Everything in a robot's covered head hangs on this part, which bolts to a cross slide and carries an upright slide with a 3 kg tool. With (across, up) in mm from the cross slide's centre, it meets the slide's M4 threads at (±48.5, ±35) and 4 mm dowels at (−10, ±36); a NEMA 23 motor behind at (29.5, 169); a belt idler's fork, 20 wide, at (29.5, 13), based 5 mm ahead of the motor's flange, with its M5 clamp screw 23.5 below the idler and the 5 mm dowel that its tightening screw bears on 31 below; a 12 × 175 rail, M3 at 25 pitch from 5 above its lower end, centred at (3.5, 68.5), with M4 stop pins 92.5 above and below; a home switch (−51.5, 159.5), cable junction (−24, 157), chain bracket (−43, 84), cable tie (52, 126) and cables (−22, 186). The sheet cover, 117.6 wide inside, has M3 holes at −40.5, 19, 78.5 and 138 up each side; its lid is 202.8 up and the head's floor 45 down, on M3 screws at −30, 0 and 30 across. The belt pulls 120 N; 200 a year.

Motor, idler and rail must stay in line with each other, so one plate carries all three. It is milled from 6061, 116.8 × 246 mm, which leaves 0.4 mm each side for the cover to slide over.

The thickness is 8 mm. That gives M3 and M4 threads at least two diameters, and leaves 2.5 mm either side of the M3 threads in the edges, where cover and floor are screwed on. It also lets the four M4 heads toward the cross slide sink 0.5 mm below the face.

The idler's fork sits in a pocket 3 mm deep and 20.4 mm wide. It brings the fork to its 5 mm plane and guides it straight while the belt is tightened.

The rail isn't set by its screws alone. Two 4 mm dowels, 140 mm apart, stand along its left edge, and it is pushed against them. The holes for the cross slide's dowels have slight play, so the plate can be lifted off and returned.

The model, in CadQuery:

```python
"""Back plate. z counts from the bench, so the cross slide's centre lies at x = 0, z = 474 (BEAM_Z); y = 0 is the face toward it, and the front looks to -y."""

import cadquery as cq

BOTH = (-1, 1)
BEAM_Z = 474
WEB_T = 5
SWITCH_WAY = 11.5  # a home switch's plug passes it
FORK_SCREW_X = -23.5
FORK_DOWEL_X = -31
BUFFER_D = 10
NEMA23_HOLES = 47.14
NEMA23_PILOT = 38.1
DOWEL_PRESS, DOWEL_SLIP, LEAD_IN = -0.02, 0.02, 0.4  # reamed holes: on the pin's diameter, and their chamfer
HEAD_HALF = 60
HEAD_BOTTOM = 427
HEAD_TOP = 678
COVER_T = 1.2
COVER_PLAY = 0.4
BACK_T = 8
HEAD_FLOOR_T = 2
HEAD_INNER = HEAD_HALF - COVER_T - COVER_PLAY
Z_BELT_X = 29.5
Z_MOTOR = 643
Z_IDLER = 487
RAIL_12_WIDTH, RAIL_12_PITCH = 12, 25  # miniature profile rail 12
Z_RAIL_X = 3.5
Z_RAIL_Z = 542.5
SHORT_RAIL_L = 175
Z_HOME = (-51.5, 633.5)
HEAD_WAY = (-22, 660)
TIE = (52, 600)  # it anchors the cables' loop to the slider
JUNCTION = (-24, 631)
PITCH = {3: 0.5, 4: 0.7, 5: 0.8, 6: 1, 8: 1.25}
CLEARANCE = {3: 3.4, 4: 4.5, 5: 5.5, 6: 6.6}
COUNTERBORE = {3: 6.2, 4: 7.6, 5: 9.5, 6: 11}


def corners(dx, dy, x=0, y=0):
    return [(x + i * dx / 2, y + j * dy / 2) for i in BOTH for j in BOTH]


RAIL_SCREWS = [(Z_RAIL_X, Z_RAIL_Z - SHORT_RAIL_L / 2 + x) for x in range(5, SHORT_RAIL_L - 4, RAIL_12_PITCH)]
STOP_PINS = [(Z_RAIL_X, Z_RAIL_Z + s * (SHORT_RAIL_L + BUFFER_D) / 2) for s in BOTH]
MOTOR_SCREWS = corners(NEMA23_HOLES, NEMA23_HOLES, Z_BELT_X, Z_MOTOR)
SWITCH_SCREWS = [(Z_HOME[0], Z_HOME[1] + s * 9.5) for s in BOTH]
BACK_SCREWS = corners(97, 70, 0, BEAM_Z)
BACK_DOWELS = [(-10, BEAM_Z + s * 36) for s in BOTH]
RAIL_DOWELS = [(Z_RAIL_X - RAIL_12_WIDTH / 2 - 2, Z_RAIL_Z + s * 70) for s in BOTH]  # the Z rail lies against them
HEAD_FLOOR_SCREWS = [(30 * k, 0) for k in (-1, 0, 1)]
COVER_SCREWS = [(0, z) for z in (433.5, 493, 552.5, 612)]
JUNCTION_SCREWS = [(JUNCTION[0], JUNCTION[1] + s * 15) for s in BOTH]
X_BRACKET_SCREWS = [(x, 558) for x in (-49, -37)]


def ream(body, mouths, d):
    """Holes that fit, each with a lead-in."""
    return body.pushPoints(mouths).cskHole(d, d + 2 * LEAD_IN, 90)


def tap(body, mouths, d, deep):
    """Blind threads, drilled three pitches deeper."""
    return body.pushPoints(mouths).cboreHole(d - PITCH[d], d, deep, deep + 3 * PITCH[d])


bottom, top = HEAD_BOTTOM + HEAD_FLOOR_T, HEAD_TOP - 3

# guides the fork
fork_guide = (
    cq.Workplane("XZ", origin=(Z_BELT_X, -WEB_T, (HEAD_BOTTOM + Z_IDLER) / 2 + 12))
    .rect(2 * 10.2, Z_IDLER - HEAD_BOTTOM)
    .extrude(BACK_T - WEB_T)
    .edges("|Y")
    .fillet(3.2)
)

plate = (
    cq.Workplane("XZ", origin=(0, -BACK_T, 0))
    .moveTo(0, (bottom + top) / 2)
    .rect(2 * HEAD_INNER, top - bottom)
    .extrude(-BACK_T)
    .cut(fork_guide)
    .pushPoints([(Z_BELT_X, Z_MOTOR)])
    .hole(NEMA23_PILOT + 0.1)
    .pushPoints(MOTOR_SCREWS + X_BRACKET_SCREWS + STOP_PINS)
    .hole(4)
    .pushPoints([(Z_BELT_X, Z_IDLER + FORK_SCREW_X)])
    .hole(5)
    .pushPoints(RAIL_SCREWS + SWITCH_SCREWS + JUNCTION_SCREWS + [TIE])
    .hole(3)
    .pushPoints([(Z_HOME[0] + 3, Z_HOME[1])])
    .hole(SWITCH_WAY)
    .pushPoints(BACK_SCREWS)
    .cboreHole(CLEARANCE[4], COUNTERBORE[4], BACK_T - 3.5)
    .pushPoints(BACK_DOWELS)
    .hole(4 + DOWEL_SLIP)
    .pushPoints([HEAD_WAY])
    .hole(14)
)
plate = ream(plate, RAIL_DOWELS, 4 + DOWEL_PRESS)

web = cq.Workplane("XZ", origin=(0, -WEB_T, 0))
plate = ream(plate.copyWorkplane(web), [(Z_BELT_X, Z_IDLER + FORK_DOWEL_X)], 5 + DOWEL_PRESS)

underside = cq.Workplane(cq.Plane(origin=(0, -BACK_T / 2, bottom), xDir=(1, 0, 0), normal=(0, 0, -1)))
plate = tap(plate.copyWorkplane(underside), HEAD_FLOOR_SCREWS, 3, 8 - HEAD_FLOOR_T + 2 * PITCH[3])

for s in BOTH:
    side = cq.Workplane(cq.Plane(origin=(s * HEAD_INNER, -BACK_T / 2, 0), xDir=(0, s, 0), normal=(s, 0, 0)))
    plate = tap(plate.copyWorkplane(side), COVER_SCREWS, 3, 6 - COVER_T - COVER_PLAY + 2 * PITCH[3])

result = plate
```
